This board is the bottom of two open storage spaces in a hall bench, and joins the case above to the base below. Sizes run from its centreline and rear edge.

1. Three uprights, 18 mm thick, stand on it at 0 and 486 mm either side, from the rear edge to 422 mm; stiles continue to 440 mm. Their lower edges have 8 mm dowel holes at 34 and 388 mm, and screw pilots at 83 and 339 mm.
2. The base frame below is 1,016 mm wide and reaches 453 mm forward. Its 18 mm boards bear under the front, rear and both ends, and one more runs from front to rear under the centre upright. Its brackets have holes at 256 mm either side, 35 and 418 mm forward, and at 473 mm either side, 130.5 and 322.5 mm forward.
3. A back sheet is screwed to the rear edge at 128 and 384 mm either side.
4. The centre upright brings down 1,500 N, and each space holds 24.5 kg.
5. Wet shoes stand on it, and hands brush its front.
6. We need 20,000 a year.

Each space spans 468 mm between uprights. In 15 mm MDF, 24.5 kg spread over that span sags about 0.85 mm, so no thicker board is needed.

The board is 1,008 × 449 mm. It shows a 9 mm step in front of the stiles and outside the uprights, and stops 4 mm inside the base frame's outer faces. The upper edge is rounded to 8 mm along the front and ends, where hands and bags rub. The rear edge stays square for the back sheet.

It is sawn, bored, rounded and varnished against wet shoes. Six dowel holes, 12 mm deep, locate the uprights from above. Six countersunk 4.5 mm holes let screws pull them down from below. The eight bracket pilots go 12.5 mm up from the underside and leave 2.5 mm, so nothing breaks through inside the spaces. Four more pilots in the rear edge take the back sheet.

The part in FreeCAD (millimetres):

```python
"""Floor, drawn about its own middle: the rear edge lies at y = 224.5 and the underside at z = -7.5."""

import FreeCAD as App
import Part
from FreeCAD import Vector

BOARD = 18
SLAB = 15
WIDTH, BENCH_DEPTH = 990, 440
PLINTH_OUT = 13
FLOOR_OUT, FLOOR_ROUND = 9, 8
SIDE_X = (WIDTH - BOARD) / 2
END_DEPTH = BENCH_DEPTH - BOARD
FRONT_PLINTH_L, SIDE_PLINTH_L = WIDTH + 2 * PLINTH_OUT, END_DEPTH + PLINTH_OUT
REAR_PLINTH_L, SUPPORT_Y = FRONT_PLINTH_L - 2 * BOARD, -(SIDE_PLINTH_L + BOARD) / 2
CAM_REACH = 34
DOWEL_D = 8
FACE_DEPTH = 12
GRID = 32
TIP_ROOM = 0.5
CLEARANCE = 4.5
SINK = 8.2
SMALL_PILOT = 2.5
PAN_SHORT = 15
PAN_LONG = 25
STRIP_T = 3
ANGLE_HOLE = 17
HANDS = LEFT, RIGHT = -1, 1
MIDDLE = 0
UPRIGHTS = LEFT, MIDDLE, RIGHT


def around(middle, *steps):
    return [middle + way * step for step in steps for way in (-1, 1)]


END_CAMS_Y = around(-END_DEPTH / 2, END_DEPTH / 2 - CAM_REACH)
DOWELS = [(h * SIDE_X, y) for h in UPRIGHTS for y in END_CAMS_Y]
ANGLES = [(x, y) for y in (ANGLE_HOLE - SIDE_PLINTH_L, -BOARD - ANGLE_HOLE) for x in around(0, 8 * GRID)] + [
    (h * (REAR_PLINTH_L / 2 - ANGLE_HOLE), y) for h in HANDS for y in around(SUPPORT_Y, 3 * GRID)
]
LONG_SCREWS = [(h * SIDE_X, y) for h in UPRIGHTS for y in around(-END_DEPTH / 2, 4 * GRID)]
EDGE_SCREWS = around(0, 4 * GRID, 12 * GRID)

depth = BENCH_DEPTH
overhang = FLOOR_OUT
radius = FLOOR_ROUND

# Fittings are measured from the back edge of the floor
back_y = (depth + overhang) / 2
top = SLAB / 2
underside = -SLAB / 2
UP, DOWN, FORWARD = Vector(0, 0, 1), Vector(0, 0, -1), Vector(0, -1, 0)

length = WIDTH + 2 * overhang
slab = Part.makeBox(length, depth + overhang, SLAB, Vector(-length / 2, -back_y, underside))
rounded = [
    e for e in slab.Edges
    if e.CenterOfMass.z > top - 0.01 and e.CenterOfMass.y < back_y - 0.01
]
slab = slab.makeFillet(radius, rounded)

# Dowels of the uprights
slab = slab.cut([
    Part.makeCylinder(DOWEL_D / 2, FACE_DEPTH, Vector(x, back_y + y, top), DOWN) for x, y in DOWELS
])

# Screws up into the uprights, and those of the plinth angles
slab = slab.cut([
    Part.makeCylinder(CLEARANCE / 2, SLAB, Vector(x, back_y + y, underside), UP) for x, y in LONG_SCREWS
])
slab = slab.cut([
    Part.makeCone(SINK / 2, 0, SINK / 2, Vector(x, back_y + y, underside), UP) for x, y in LONG_SCREWS
])
slab = slab.cut([
    Part.makeCylinder(SMALL_PILOT / 2, PAN_SHORT - STRIP_T + TIP_ROOM, Vector(x, back_y + y, underside), UP)
    for x, y in ANGLES
])

# Screws of the hardboard back
slab = slab.cut([
    Part.makeCylinder(SMALL_PILOT / 2, PAN_LONG - 1, Vector(x, back_y, 0), FORWARD) for x in EDGE_SCREWS
])

result = slab
Part.show(result)
```
